- Lower arm of a palletizing robot, swinging from level to 129°. 400 a year.
- Datum: shoulder axis; x to the elbow, y to the rear, z outward.
- Shoulder reducer: 370 mm body, flange at z 75, eighteen M12 on 410 mm. The arm closes its oil room, which needs filling and draining.
- Elbow reducer at x 1,250: 250 mm spigot, face at z 128, twelve M16 on 176 mm, put in from outside and tightened to 103 kN each. A steel ring, 205 mm outside, 147 mm inside and 10 mm thick, lies under their heads.
- A balancing cylinder pulls up to 35 kN on a 40 mm pin at x −34, y 192, z 225; its eye needs a 58 mm gap. The rod sweeps across the hub.
- Two cable bundles, 42 mm between centres, run along the outer side under a cover. Beyond each end of the cover a twin clamp on one M8 screw holds them 56 mm apart. An M6 screw under the cover earths the arm.
- The folding forearm strikes a buffer with an M10 stud at x 800, y −34, z 22.
- Bending at the shoulder: 10 kN·m held, 23 kN·m peak.

Every kilogram here loads the shoulder, and the shape is hollow and curved, so I sand-cast it in A356 with cores for column, hub and fork, then machine it from both sides. Only the oil filler and the buffer's thread are drilled from the edges. It goes out for T6 treatment first.

The column is a box about 270 mm deep at mid-length with 18 mm walls. As a plain box it sees roughly 10 MPa under the held moment, so stiffness sets its size.

Everything on the outer side follows from the cables. A channel about 66 mm wide is sunk 40 mm into the side face, and three openings in its floor carry the column's core. The cover hides them.

The hub is a closed dome over the reducer, with an oil port in its side face and a filler in its rim. A relief across it lets the cylinder's rod pass. The lug beside it is a fork, so the pin is held on both sides of the eye. As drawn, the hole for the pin's M12 screw is drilled 24 mm deep and ends only about 2 mm from the hub's oil, which a shifted core can use up. Before the arm is made, that hole must become 20 mm deep with 17 mm of thread, which leaves 6 mm of metal; the screw needs 16 mm.

At the elbow, 40 mm of metal lies under the M16 bolts. Their heads alone would press on it with about 490 MPa and crush it; the steel ring brings that down to about 95 MPa. The buffer stands on a cast horn with two gussets.

The model, in build123d:

```python
"""Link arm."""

import math
from collections import namedtuple
from functools import cache
from build123d import *

ARM_L = 1250
LEVER, LEVER_ANGLE = 195, 100  # counterbalance pin, from the link arm's axis
A3_RANGE = (-19, 161)
BALANCER_Z = 225
STOCK, DRAFT = 3, 2  # on machined faces and on cast walls
PITCH = {3: 0.5, 4: 0.7, 5: 0.8, 6: 1, 8: 1.25, 10: 1.5, 12: 1.75, 14: 1.5, 16: 2, 20: 2.5, 24: 3}
CLEAR = {3: 3.4, 4: 4.5, 5: 5.5, 6: 6.6, 8: 9, 10: 11, 12: 13.5, 16: 17.5, 20: 22, 24: 26}
Reducer = namedtuple("Reducer", "outer body carrier length flange case_circle case_bolt case_bolts circle bolt bolts bore module planet pins gears kg")
A2_GEAR = Reducer(444, 370, 320, 150, (40, 70), 410, 12, 18, 280, 16, 12, 52, 1.5, 81, 52, (37, 55), 102)
A3_GEAR = Reducer(350, 284, 250, 118, (13, 38), 318, 12, 18, 176, 16, 12, 52, 1.5, 63, 60, (41, 59), 57)
A3_FACE = 128
PILOT = 6
Buffer = namedtuple("Buffer", "d high stud")
ELBOW_BUFFER = Buffer(63, 63, 10)
OVERRUN = 0.5
HUB_R, HUB_FACE, HEAD_R, HEAD_TOP, HEAD_FLOOR = 226, 75, 135, 230, 168
ARM_PARTING, ARM_WALL, ARM_SIDE, CHANNEL_FLOOR = 165, 18, 330, 290
CHANNEL_FROM, CHANNEL_TO, CHANNEL_W, STRIP_W = Vector(255, -124), Vector(1025, -33), 66, 98
ARM_ROWS = [(-40, 238, 215, -135, -176, 84, 333), (15, 226, 190, -152, -199, 84, 333), (83, 198, 100, -172, -227, 84, 333),
            (150, 156, -15, -186, -240, 84, 333), (230, 95, -70, -186, -242, 84, 333), (320, 63, -62, -176, -236, 86, 333),
            (420, 64, -50, -164, -223, 90, 333), (640, 80, -24, -138, -192, 96, 333), (830, 93, -2, -116, -165, 102, 333),
            (950, 99, 12, -102, -149, 114, 333), (1030, 103, 22, -94, -138, 130, 333), (1100, 108, 52, -100, -134, 134, 292),
            (1180, 126, 102, -116, -132, 134, 236), (1250, 128, 112, -112, -128, 134, 224)]
FORK_GAP = 58
PIVOT_D = 40
PIVOT_HEAD = 50
PIVOT_FACE = 26  # from an eye's middle to the face that its spacer bears on
Clamp = namedtuple("Clamp", "bore ways length high screw screws")
TWIN_CLAMP = Clamp(42, (28, -28), 106, 54, 8, ((0, 0),))


def polar(r, angle):
    return Vector(r * math.cos(math.radians(angle)), r * math.sin(math.radians(angle)))


def circle_of(d, count, start=0):
    return [tuple(polar(d / 2, start + 360 * k / count))[:2] for k in range(count)]


def grid(dx, dy):
    return [(x, y) for x in sorted({-dx / 2, dx / 2}) for y in sorted({-dy / 2, dy / 2})]


def facing(way, x=0, y=0, z=0):
    """The plane through a point that looks along "+X" ... "-Z"."""
    normal = [int(way[0] + "1") * (way[1] == axis) for axis in "XYZ"]
    return Plane((x, y, z), x_dir=(0, 1, 0) if way[1] == "X" else (1, 0, 0), z_dir=normal)


def chain(bends):
    """A closed wire of arcs (start, middle, end) and sharp corners, with lines between them."""
    edges = []
    for here, after in zip(bends, bends[1:] + bends[:1]):
        if len(here) == 3:
            edges.append(Edge.make_three_point_arc(*here))
        if (after[0] - here[-1]).length > 1e-5:
            edges.append(Edge.make_line(here[-1], after[0]))
    return Wire(edges)


def rounded(corners):
    """The wire through corners (x, y) or (x, y, radius)."""
    points, bends = [Vector(*c[:2]) for c in corners], []
    for k, (p, corner) in enumerate(zip(points, corners)):
        if len(corner) < 3 or not corner[2]:
            bends.append([p])
            continue
        a, b = (points[k - 1] - p).normalized(), (points[(k + 1) % len(points)] - p).normalized()
        half, r = math.acos(a.dot(b)) / 2, corner[2]
        bends.append([p + a * (r / math.tan(half)), p + (a + b).normalized() * (r / math.sin(half) - r), p + b * (r / math.tan(half))])
    return chain(bends)


def outline(*corners):
    area = sum(a[0] * b[1] - a[1] * b[0] for a, b in zip(corners, corners[1:] + corners[:1]))
    return Face(rounded(corners if area > 0 else corners[::-1]))


def oblong(x0, x1, y0, y1, r=0):
    return outline((x0, y0, r), (x1, y0, r), (x1, y1, r), (x0, y1, r))


def belt(*wheels):
    """The face inside a belt laid anticlockwise round circles (x, y, radius); a negative radius presses in from outside."""
    normals = []
    for a, b in zip(wheels, wheels[1:] + wheels[:1]):
        span = Vector(b[0] - a[0], b[1] - a[1])
        normals.append(math.degrees(math.atan2(span.Y, span.X) - math.acos((a[2] - b[2]) / span.length)))
    bends = []
    for k, (x, y, r) in enumerate(wheels):
        turn = (normals[k] - normals[k - 1]) % 360 - 360 * (r < 0)
        bends.append([Vector(x, y) + polar(r, normals[k - 1] + turn * t) for t in (0, 0.5, 1)])
    return Face(chain(bends))


def prism(face, z0, z1):
    return Solid.extrude(Pos(0, 0, z0) * face, (0, 0, z1 - z0))


def slab(face, z0, z1, edge=0, parting=None, draft=DRAFT):
    """A cast plate: widest at its parting, drafted both ways, with rounded edges."""
    parting, halves = (z0 + z1) / 2 if parting is None else parting, []
    for z in (z1, z0):
        if z != parting:
            half = prism(face, parting, z)
            half = half.draft(half.faces() - half.faces().filter_by(Plane.XY), Plane((0, 0, parting), z_dir=(0, 0, z - parting)), draft)
            rim = half.faces().sort_by(Axis.Z)[-(z > parting)].edges()
            halves.append(half.fillet(min(edge, abs(z - parting) - 1), rim) if edge else half)
    return halves[0].fuse(halves[1]).solid() if len(halves) > 1 else halves[0]


def turned(*profile):
    """A profile (r, z) or (r, z, radius), revolved about z."""
    return Solid.revolve(Plane.XZ * outline(*profile), 360, Axis.Z)


def rod(d, z0, z1, bore=0):
    return turned((bore / 2, z0), (d / 2, z0), (d / 2, z1), (bore / 2, z1))


def boss(r, z0, z1, edge=0, parting=None, draft=DRAFT):
    """A round cast boss, drafted from its parting."""
    parting, slope = (z0 + z1) / 2 if parting is None else parting, math.tan(math.radians(draft))
    flank = [(r - slope * abs(z - parting), z, edge * (z != parting)) for z in sorted({z0, parting, z1}) if z0 <= z <= z1]
    return turned((0, z0), *flank, (0, z1))


def flowing(rows, section, count):
    """A loft through section(*row), with the rows spaced evenly on curves that never overshoot them."""
    steps = [b[0] - a[0] for a, b in zip(rows, rows[1:])]
    rates = [[(v - u) / h for u, v in zip(a, b)] for a, b, h in zip(rows, rows[1:], steps)]
    slopes = [rates[0], *([2 * p * q / (p + q) if p * q > 0 else 0 for p, q in zip(a, b)] for a, b in zip(rates, rates[1:])), rates[-1]]
    wires = []
    for i in range(count):
        s, k = i * sum(steps) / (count - 1), 0
        while k < len(steps) - 1 and s > steps[k]:
            s, k = s - steps[k], k + 1
        t, h = s / steps[k], steps[k]
        wires.append(section(*[(1 + 2 * t) * (1 - t) ** 2 * a + t * (1 - t) ** 2 * h * p + t * t * (3 - 2 * t) * b + t * t * (t - 1) * h * q
                               for a, b, p, q in zip(rows[k], rows[k + 1], slopes[k], slopes[k + 1])]))
    return Solid.make_loft(wires)


Flat = namedtuple("Flat", "name plane size inner stock", defaults=(0, STOCK + 1))  # size: a diameter, or (length, width)
Seat = namedtuple("Seat", "name plane d depth cored lead", defaults=(0, 1))  # cored: the hole that is there before
Recess = namedtuple("Recess", "name plane d depth width bore")  # a groove or back face, reached through a bore
Drilled = namedtuple("Drilled", "name plane points d depth")
Sunk = namedtuple("Sunk", "name plane points d depth mouth")
Reamed = namedtuple("Reamed", "name plane points d depth")
Blind = namedtuple("Blind", "name plane points d depth lead", defaults=(0,))  # reamed to its floor, after a twist drill
Tapped = namedtuple("Tapped", "name plane points d depth fine", defaults=(0,))  # fine: the pitch, if it isn't the usual one
DRILL_POINT, TWIST_POINT = 140, 118


def pitch_of(cut):
    return cut.fine or PITCH[cut.d]


def drilled_depth(cut):
    return cut.depth + (3 * pitch_of(cut) if isinstance(cut, Tapped) else 2 * isinstance(cut, Reamed))


def drill_size(cut):
    return round(cut.d - (pitch_of(cut) if isinstance(cut, Tapped) else 0.2 * isinstance(cut, (Reamed, Blind))), 2)


def cutters(cuts):
    """The metal that a list of machined features takes away."""
    solids = []
    for cut in cuts:
        if isinstance(cut, Flat) and isinstance(cut.size, tuple):
            tool = prism(oblong(-cut.size[0] / 2, cut.size[0] / 2, -cut.size[1] / 2, cut.size[1] / 2, 10), 0, cut.stock)
        elif isinstance(cut, Flat):
            tool = rod(cut.size, 0, cut.stock, cut.inner)
        elif isinstance(cut, Seat):
            mouth = [(cut.d / 2, -cut.lead), (cut.d / 2 + cut.lead, 0)] if cut.lead else [(cut.d / 2, 0)]
            tool = turned((0, -cut.depth), (cut.d / 2, -cut.depth), *mouth, (0, 0))
        elif isinstance(cut, Recess):
            tool = rod(cut.d, -cut.depth - cut.width, -cut.depth)
        elif isinstance(cut, Blind):
            mouth = [(cut.d / 2, -cut.lead), (cut.d / 2 + cut.lead, 0)] if cut.lead else [(cut.d / 2, 0)]
            tool = turned((0, -cut.depth - cut.d / 2 / math.tan(math.radians(TWIST_POINT / 2))), (cut.d / 2, -cut.depth), *mouth, (0, 0))
        else:
            r, deep = drill_size(cut) / 2, drilled_depth(cut)
            mouth = getattr(cut, "mouth", cut.d) / 2
            step = [] if isinstance(cut, Drilled) else [(r, r - mouth)] if isinstance(cut, Sunk) else [(r, -cut.depth), (mouth, -cut.depth)]
            tool = turned((0, -deep - r / math.tan(math.radians(DRILL_POINT / 2))), (r, -deep), *step, (mouth, 0), (0, 0))
        solids += [cut.plane.location * Pos(*p) * tool for p in getattr(cut, "points", [(0, 0)])]
    return solids


def oil_port(plane, stock=STOCK + 1, depth=20):
    """A faced port for a plug with a sealing ring. Each reducer has a high port to fill it and a low one to drain it."""
    return [Flat("oil port face", plane, 24, 0, stock), Tapped("oil port", plane, [(0, 0)], 14, depth)]


def buffer_horn(place, root, middle, long):
    """A cast wall with two gussets behind it, standing from z = root toward -z, and the hole in it for a buffer that points along x."""
    tip, face = middle - ELBOW_BUFFER.d / 2 - 2, (root - middle) * math.tan(math.radians(1))
    horn = slab(oblong(-long, face, -36, 36, 6), tip, root, 2, root, 1) - slab(oblong(-long - 20, -24, -22, 22, 8), tip - 5, root + 1, 0, tip - 5, 1)
    horn -= SIDEWAYS * prism(outline((-30, tip - 1), (-long - 1, tip + 1.5 * (long - 29)), (-long - 1, tip - 1)), -40, 40)
    return place * horn, Tapped("buffer", Plane(place * Pos(0, 0, middle) * Rot(0, 91, 0)), [(0, 0)], ELBOW_BUFFER.stud, 28)


LUG = polar(LEVER, LEVER_ANGLE)
SIDEWAYS = Rot(90, 0, 0)
CHANNEL_L = round((CHANNEL_TO - CHANNEL_FROM).length)
CHANNEL = Plane((CHANNEL_FROM + CHANNEL_TO) / 2, CHANNEL_TO - CHANNEL_FROM, (0, 0, 1))
WINDOWS = [(x, 0) for x in (-270, 0, 270)]  # core openings in the channel's floor
LUG_R, LUG_FACE = 62, BALANCER_Z + 66
A2_CASE_HOLES = Tapped("case bolts", facing("-Z", z=HUB_FACE), circle_of(A2_GEAR.case_circle, A2_GEAR.case_bolts), A2_GEAR.case_bolt, 34)
A3_CARRIER_HOLES = Drilled("carrier bolts", facing("+Z", ARM_L, 0, HEAD_FLOOR), circle_of(A3_GEAR.circle, A3_GEAR.bolts), CLEAR[A3_GEAR.bolt], 50)
STRIP_HOLES = Tapped("strip screws", CHANNEL.offset(ARM_SIDE), grid(CHANNEL_L - 40, STRIP_W - 14) + grid((CHANNEL_L - 40) / 3, STRIP_W - 14), 5, 12)
LUG_HOLE = Tapped("pin screw", facing("+Z", LUG.X, LUG.Y, BALANCER_Z - 40), [(0, 0)], 12, 19)  # blind, with oil behind it
ARM_CLAMPS = [Tapped("conduit clamp", Plane(CHANNEL.location * Pos(x, 0, CHANNEL_FLOOR - 2)), TWIN_CLAMP.screws, 8, 19) for x in (-CHANNEL_L / 2 - 62, CHANNEL_L / 2 + 40)]
ARM_EARTH = Tapped("earth screw", Plane(CHANNEL.location * Pos(-CHANNEL_L / 2 + 36, 0, CHANNEL_FLOOR - 2)), [(0, 0)], 6, 18)
A2_OIL = oil_port(facing("+Z", -165, 30, 218), 10, 26)
A2_FILLER = Tapped("oil filler", Plane(Rot(0, 0, 50) * facing("+X", HUB_R + 0.5, 0, 140).location), [(0, 0)], 14, 36)
FOLD_PAD = Vector(430, -48)  # where the forearm's underside meets the arm's buffer as it folds
FOLD_HORN, FOLD_BUFFER = buffer_horn(Pos(ARM_L, 0) * Rot(0, 0, -A3_RANGE[1] - OVERRUN) * Pos(FOLD_PAD) * Rot(0, 0, 97) * Pos(-ELBOW_BUFFER.high, 0), 112, 22, 90)
LINK_ARM_CUTS = [
    Flat("hub flange", facing("-Z", z=HUB_FACE), 2 * HUB_R + 6, 340),
    Seat("A2 pilot", facing("-Z", z=HUB_FACE), A2_GEAR.body, 52, 356),
    A2_CASE_HOLES,
    Flat("head flange", facing("-Z", ARM_L, 0, A3_FACE - PILOT), 2 * HEAD_R + 6, 220),
    Seat("A3 pilot", facing("-Z", ARM_L, 0, A3_FACE - PILOT), A3_GEAR.carrier, PILOT, 74),
    Flat("seat of the carrier bolts", facing("+Z", ARM_L, 0, HEAD_FLOOR), 206, 146),
    A3_CARRIER_HOLES,
    Flat("strip seat", CHANNEL.offset(ARM_SIDE), (CHANNEL_L + 90, 150), 0, 6),
    STRIP_HOLES, *[Flat("clamp seat", clamp.plane, (44, 112)) for clamp in ARM_CLAMPS], *ARM_CLAMPS, *A2_OIL,
    Flat("earth face", ARM_EARTH.plane, 26), ARM_EARTH,
    Flat("lug face", facing("+Z", LUG.X, LUG.Y, LUG_FACE), 60),
    Seat("bore for the pin's head", facing("+Z", LUG.X, LUG.Y, LUG_FACE), PIVOT_HEAD, LUG_FACE - BALANCER_Z - FORK_GAP / 2),
    Flat("spacer seat", facing("+Z", LUG.X, LUG.Y, BALANCER_Z - PIVOT_FACE), PIVOT_HEAD),
    Seat("pin bore", facing("+Z", LUG.X, LUG.Y, BALANCER_Z - PIVOT_FACE), PIVOT_D, 40 - PIVOT_FACE, 0, 0),
    LUG_HOLE]


def arm_section(x, rear, rear_edge, front_edge, front, inner, side, wall=0):
    """A flat inner face, a crowned back, and a narrow side face; with a wall, the room inside."""
    rise = side - ARM_PARTING
    back_knee, front_knee = Vector(rear - 0.03 * rise - wall, ARM_PARTING + 0.36 * rise), Vector(front + 0.03 * rise + wall, ARM_PARTING + 0.58 * rise - wall)
    back_top, front_top = Vector(rear_edge - 1.8 * wall, side), Vector(front_edge + 1.8 * wall, side)
    if wall:
        top = min(side, CHANNEL_FLOOR) - wall
        back_top, front_top = [knee + (p - knee) * ((top - knee.Y) / (side - knee.Y)) for knee, p in ((back_knee, back_top), (front_knee, front_top))]
    r = (ARM_PARTING - inner) * 0.45 - wall * 0.7
    return Plane.YZ.offset(x) * rounded([(rear - 3 - wall, inner + wall, r), (rear - wall, ARM_PARTING), (back_knee.X, back_knee.Y, 0.5 * rise - wall), (back_top.X, back_top.Y, 6),
                                         (front_top.X, front_top.Y, 6), (front_knee.X, front_knee.Y, 0.3 * rise - wall), (front + wall, ARM_PARTING), (front + 3 + wall, inner + wall, r)])


def hub_body():
    return turned((0, HUB_FACE - STOCK), (HUB_R - 2, HUB_FACE - STOCK), (HUB_R + 1, ARM_PARTING), (HUB_R - 1, 205, 26), (110, 240, 200), (0, 240))


def rod_way(grow=0):
    """Where the counterbalance's rod sweeps over the hub as the arm lies down and presses its buffer in."""
    return belt(*[(x, y, 27 + grow) for x, y in ((-60, 173), (-200, 200), (-235, 42))])


def hub_room():
    room = turned((0, 30), (178, 30), (181, 118, 4), (190, 126, 4), (204, 150, 20), (202, 190, 16), (108, 220, 180), (0, 220))
    return room - Pos(LUG) * boss(92, 159, 260, 10) - Pos(polar(218, LEVER_ANGLE)) * boss(30, 146, 170, 4, 170) - slab(rod_way(18), 181, 260, 10, 260)


@cache
def link_arm_room():
    """The column's core, with the three necks that carry it."""
    with BuildPart() as room:
        add(flowing(ARM_ROWS[1:-1], lambda *row: arm_section(*row, ARM_WALL), 28))
        add([Pos(ARM_L, 0) * rod(2 * HEAD_R - 14, 100, 300), Pos(LUG) * rod(220, 60, 300)], mode=Mode.SUBTRACT)
        add(turned((0, 60), (HUB_R - 3, 60), (HUB_R - 3, 206, 26), (110, 239, 200), (0, 239)), mode=Mode.SUBTRACT)
        with Locations(*[CHANNEL.location * Pos(p) for p in WINDOWS]):
            add(slab(oblong(-55, 55, -22, 22, 20), CHANNEL_FLOOR - 25, ARM_SIDE + 30, 0, CHANNEL_FLOOR - 25))
    return room.part


def lug_gap():
    """The fork for the counterbalance's eye, with a pad left for the spacer."""
    gap = prism(belt((LUG.X - 30, LUG.Y - 8, 62), (LUG.X + 25, LUG.Y - 5, 60), (LUG.X + 55, LUG.Y + 60, 50), (LUG.X - 40, LUG.Y + 60, 50)), BALANCER_Z - 30, BALANCER_Z + 30)
    return gap - Pos(LUG) * boss(24, BALANCER_Z - 35, BALANCER_Z - PIVOT_FACE + STOCK, 0, BALANCER_Z - 35)


@cache
def link_arm_skin():
    with BuildPart() as arm:
        add(flowing(ARM_ROWS, arm_section, 34))
        half, edge = CHANNEL_L / 2, CHANNEL_W / 2 + 2
        add(CHANNEL.location * slab(oblong(-half - 80, half + 150, -edge, edge, 20), CHANNEL_FLOOR, 345, 6, 345), mode=Mode.SUBTRACT)  # cable channel
        add(ARM_CLAMPS[1].plane.location * slab(oblong(-40, 40, -66, 66, 16), 2.5, 57, 6, 57), mode=Mode.SUBTRACT)  # bay for the elbow's clamp
        add(CHANNEL.location * SIDEWAYS * prism(outline((-half + 2, 345), (-half - 30, CHANNEL_FLOOR + 0.5, 20), (-800, CHANNEL_FLOOR + 0.5), (-800, 345)), -500, 300), mode=Mode.SUBTRACT)
        add(SIDEWAYS * prism(outline((-30, 60), (-38, ARM_PARTING), (-22, 300), (-60, 300), (-60, 60)), -300, 300), mode=Mode.SUBTRACT)
        add(hub_body() - slab(rod_way(), BALANCER_Z - 25, 260, 12, 260))
        with Locations(*[CHANNEL.location * Pos(x, 64) for x in (-290, -150)]):
            add(boss(18, 285, ARM_SIDE - 5, 12, 285, 6))  # blisters beside the channel
        add(FOLD_HORN)
        with Locations(LUG):
            add(boss(LUG_R, 122, LUG_FACE + 2, 10, ARM_PARTING))
        add(slab(belt((LUG.X, LUG.Y, LUG_R - 3), (-204, -5, -175), (15, -20, 35), (20, 120, 30)), 200, CHANNEL_FLOOR, 8, 200))  # blends the lug into the side face
        with Locations((ARM_L, 0)):
            add(turned((0, A3_FACE - STOCK), (118, A3_FACE - STOCK), (119, A3_FACE - PILOT - STOCK), (HEAD_R - 1, A3_FACE - PILOT - STOCK),
                       (HEAD_R + 1, ARM_PARTING), (HEAD_R - 1, HEAD_TOP, 12), (0, HEAD_TOP)))
            add(boss(40, 100, 160, 6, 100), mode=Mode.SUBTRACT)
            add(turned((0, 202), (56, 202, 4), (58, 193, 2), (68, 192, 4), (70, HEAD_FLOOR + STOCK, 3), (106, HEAD_FLOOR + STOCK, 3), (114, 340), (0, 340)), mode=Mode.SUBTRACT)  # bolt well
    return arm.part


@cache
def link_arm_casting():
    with BuildPart() as arm:
        add(link_arm_skin())
        add(link_arm_room(), mode=Mode.SUBTRACT)
        add(hub_room(), mode=Mode.SUBTRACT)
        add(lug_gap(), mode=Mode.SUBTRACT)
    return arm.part


with BuildPart() as arm:
    add(link_arm_casting())
    add(cutters([*LINK_ARM_CUTS, A2_FILLER, FOLD_BUFFER]), mode=Mode.SUBTRACT)

result = arm.part
```
